People inside an apartment lock and unlock the door with this part, using finger and thumb. Distances run from its face beside the lock body, out into the room.

- Spindle stub: Ø8.94 mm with a flat 3.47 from the axis, 16 long. An M4 × 6 set screw, 11 from the face, enters a recess 1.2 deep in the flat and must not stand out.
- The first 1.7 mm dips into a Ø14.3 recess when the thumbturn is pressed.
- A separate oval cover closes the outer end, flush: 28.48 × 14.48, 7 deep, narrowing inward at 1° a side, 0.08 tight.
- At most 40 N from each finger for 1 N m; must bear 2.5 N m.
- Projection at most 45 mm.
- The casting supplier accepts no wall much over 6 mm.
- Visible, handled daily; 100,000 a year.

Forty newtons a side for 1 N m needs fingers 25 mm apart, so I make an oval paddle 32 mm wide and 18 mm thick. Two facets lead down to a round neck, about 13.9 mm at its face, which enters the recess. The whole is 38 mm long.

Such a shape would take long milling, so it is die-cast zinc, with 1° of draft and blended edges, then satin nickel plated. A solid paddle would be far too thick to cast. No core through the neck reaches its sides, so the hollow opens at the outer end and leaves walls of 2 to 3 mm. Cast solid for the socket, the first 15 mm would be 14 to 17 mm thick, well over the limit. So a core pin runs from the neck's face to the hollow, 6.8 mm across at the face, with 1° of draft. This leaves (13.9 − 6.8) / 2, about 3.5 mm, round the neck and about 7 mm at the thickest place behind it, only a little over the limit.

The D socket is drilled and broached out of this cored hole, 15 mm deep. Its flat carries 2.5 N m at under 90 MPa. The set screw's thread is tapped through one broad side, where the 6 mm screw ends just below the surface.

The model, in CadQuery:

```python
"""Thumbturn: x = 0 is its face beside the lock body, and it runs to -X, out into the room."""

from math import radians, sqrt, tan
import cadquery as cq

STUB_D = 9
STUB_FLAT = 3.5
KNOB_L, PADDLE_W, PADDLE_T, KNOB_BLEND, DRAFT = 38, 32, 18, 1.6, 1
NECK_D, NECK_L, NECK_BLEND = 14.2, 7.5, 0.8
FACETS = [(-NECK_L, 15.6, 26), (-KNOB_L, 47.6, 52)]  # the oval cone that cuts the facets: x, width, height
SOCKET_L = 15
CORE_D = 6.8  # at the neck's face: it stays inside the socket's flat
COVER_W = 28.4
COVER_H = 14.4
COVER_L = 7
HOLLOW = [(COVER_L - KNOB_L, 26, 12.2), (-24, 25, 11.6), (-SOCKET_L, 17, 11)]
SCREW_D = 4
SCREW_AT = 11


def across(x):
    """The plane square to the thumbturn's axis at x."""
    return cq.Workplane("YZ", origin=(x, 0, 0))


def stub_profile():
    half_flat = sqrt((STUB_D / 2) ** 2 - STUB_FLAT**2)
    return (
        across(0)
        .moveTo(half_flat, -STUB_FLAT)
        .threePointArc((0, STUB_D / 2), (-half_flat, -STUB_FLAT))
        .close()
    )


def ovals(rows):
    """A body through ellipses about X: x, width and height of each."""
    wires = [
        across(x).ellipse(height / 2, width / 2, rotation_angle=90).val()
        for x, width, height in rows
    ]
    return cq.Workplane(obj=cq.Solid.makeLoft(wires, True))


def oval_taper(x, length, width, height):
    """An oval that narrows by the draft, from x on."""
    lean = 2 * tan(radians(DRAFT)) * length
    return ovals([(x, width, height), (x + length, width - lean, height - lean)])


def knob_hollow():
    return (
        ovals(HOLLOW)
        .edges(">X")
        .fillet(NECK_BLEND)
        .union(oval_taper(-KNOB_L, COVER_L, COVER_W, COVER_H))
    )


def neck_core():
    """The core pin's hole, from the neck's face to the hollow. The socket is later cut out of it, and leaves nothing of it."""
    r = CORE_D / 2
    lean = tan(radians(DRAFT)) * SOCKET_L
    return cq.Workplane(
        obj=cq.Solid.makeCone(
            r, r - lean, SOCKET_L, cq.Vector(0, 0, 0), cq.Vector(-1, 0, 0)
        )
    )


def knob_casting():
    """An oval paddle with two crowned facets, on a round neck."""
    paddle = (
        oval_taper(-KNOB_L, KNOB_L - NECK_L, PADDLE_W, PADDLE_T)
        .intersect(ovals(FACETS))
        .edges()
        .filter(lambda e: e.BoundingBox().ylen > 1)
        .fillet(KNOB_BLEND)
    )
    neck = (
        across(-NECK_L - KNOB_BLEND)
        .circle(NECK_D / 2)
        .extrude(NECK_L + KNOB_BLEND, taper=DRAFT)
    )
    return (
        paddle.union(neck)
        .faces("%CONE")
        .edges()
        .filter(lambda e: e.Center().x < -NECK_L + 0.1)  # the foot of the neck
        .fillet(NECK_BLEND)
        .cut(knob_hollow())
        .cut(neck_core())
    )


socket = stub_profile().extrude(-SOCKET_L)

# M4 thread for the set screw
screw_hole = (
    cq.Workplane("XY")
    .center(-SCREW_AT, 0)
    .circle(SCREW_D / 2)
    .extrude(-PADDLE_T)
)

result = knob_casting().cut(socket).cut(screw_hole)
```
